Each drive wheel of a mobile robot hangs on a block that slides up and down two upright posts; 800 posts are needed a year. A post stands between two plates 139 mm apart, each with a 6.6 mm hole for an M6 screw. Measured from the lower plate, the block's two plain bushes, bore 12.02 mm and 20 long, are centred at 22 and 62 mm, and its top is at 72. It travels 8 mm each way, and the post must stop it at the top. A coil spring of 18 mm inside diameter stands on the block and reaches the upper plate. Wheel forces press each bush sideways with up to 230 N, the two in opposite directions. Water from the floor gets in.

The bushes need a smooth, rust-free shaft, so the post is turned from 16 mm bright bar in stainless 303, which cuts well.

The lower 80 mm are turned to 11.96 mm, which gives 0.06 mm of play in the bushes. Above that the bar keeps its 16 mm. The step at 80 mm meets the block exactly 8 mm above its rest height, so the stop costs no extra piece. The thick part also guides the spring, with 1 mm of room all round.

Both ends have M6 threads 14 mm deep, and the square end faces set the distance between the plates. For bending, 230 N at two points 40 mm apart gives 230 × 40 / 139 = 66 N at the ends. At the upper bush, with the block fully down, this makes 66 × 85 = 5,610 N mm, or 33 MPa in a 12 mm shaft.

The part in build123d (millimetres):

```python
"""Spring post."""

import math
from build123d import *

CHASSIS_Z = 70
CHASSIS_T = 6
UPPER_Z = 215
CHASSIS_TOP = CHASSIS_Z + CHASSIS_T
WHEEL_TRAVEL = 8
BLOCK_TOP = 148
POST_D = 12
PITCH = {3: 0.5, 4: 0.7, 5: 0.8, 6: 1, 8: 1.25}
FLIP = Rot(180, 0, 0)


def tan(angle):
    return math.tan(math.radians(angle))


def outline(*corners):
    """A face through corners (x, y), or (x, y, radius) where one is rounded."""
    points, edges, ends = [Vector(c[0], c[1]) for c in corners], [], []
    for k, corner in enumerate(corners):
        p, radius = points[k], corner[2] if len(corner) > 2 else 0
        a, b = (points[k - 1] - p).normalized(), (points[(k + 1) % len(points)] - p).normalized()
        half = math.radians(a.get_angle(b)) / 2
        reach = radius / math.tan(half)
        ends.append((p + a * reach, p + (a + b).normalized() * radius * (1 / math.sin(half) - 1) if radius else None, p + b * reach))
    for k, (start, middle, end) in enumerate(ends):
        if (start - ends[k - 1][2]).length > 1e-6:
            edges.append(Edge.make_line(ends[k - 1][2], start))
        if middle is not None:
            edges.append(Edge.make_three_point_arc(start, middle, end))
    face = Face(Wire(edges))
    return face if face.normal_at().Z > 0 else -face


def turned(*corners):
    """A body of revolution about z through corners (r, z) or (r, z, radius)."""
    with BuildPart() as body:
        revolve(Plane.XZ * outline(*corners), Axis.Z)
    return body.part


def tapped(d, depth):
    """A blind thread below z = 0, with its core hole three pitches deeper."""
    core, floor = (d - PITCH[d]) / 2, -depth - 3 * PITCH[d]
    return turned((0, 0), (d / 2, 0), (d / 2, -depth), (core, -depth), (core, floor), (0, floor - core / tan(59)))


def cut(tool, places):
    """Takes a feature out of the part that is being built, at each place."""
    add([(p if isinstance(p, Location) else Pos(*p)) * tool for p in places], mode=Mode.SUBTRACT)


def rod(d, length):
    """The outside of a plain turned rod, with lead-ins."""
    return ((d / 2 - 0.5, 0), (d / 2, 0.5), (d / 2, length - 0.5), (d / 2 - 0.5, length))


ROD_THREAD = 14
POST_L, POST_STOP, POST_BAR, POST_PLAY = UPPER_Z - CHASSIS_TOP, BLOCK_TOP + WHEEL_TRAVEL - CHASSIS_TOP, 16, 0.04
SPRING_POST = (*rod(POST_D - POST_PLAY, POST_L)[:2], ((POST_D - POST_PLAY) / 2, POST_STOP), (POST_BAR / 2, POST_STOP), *rod(POST_BAR, POST_L)[2:])
side = SPRING_POST

with BuildPart() as post:
    revolve(Plane.XZ * outline((0, 0), *side, (0, side[-1][1])), Axis.Z)
    cut(tapped(6, ROD_THREAD), [FLIP, Pos(0, 0, side[-1][1])])

result = post.part
```
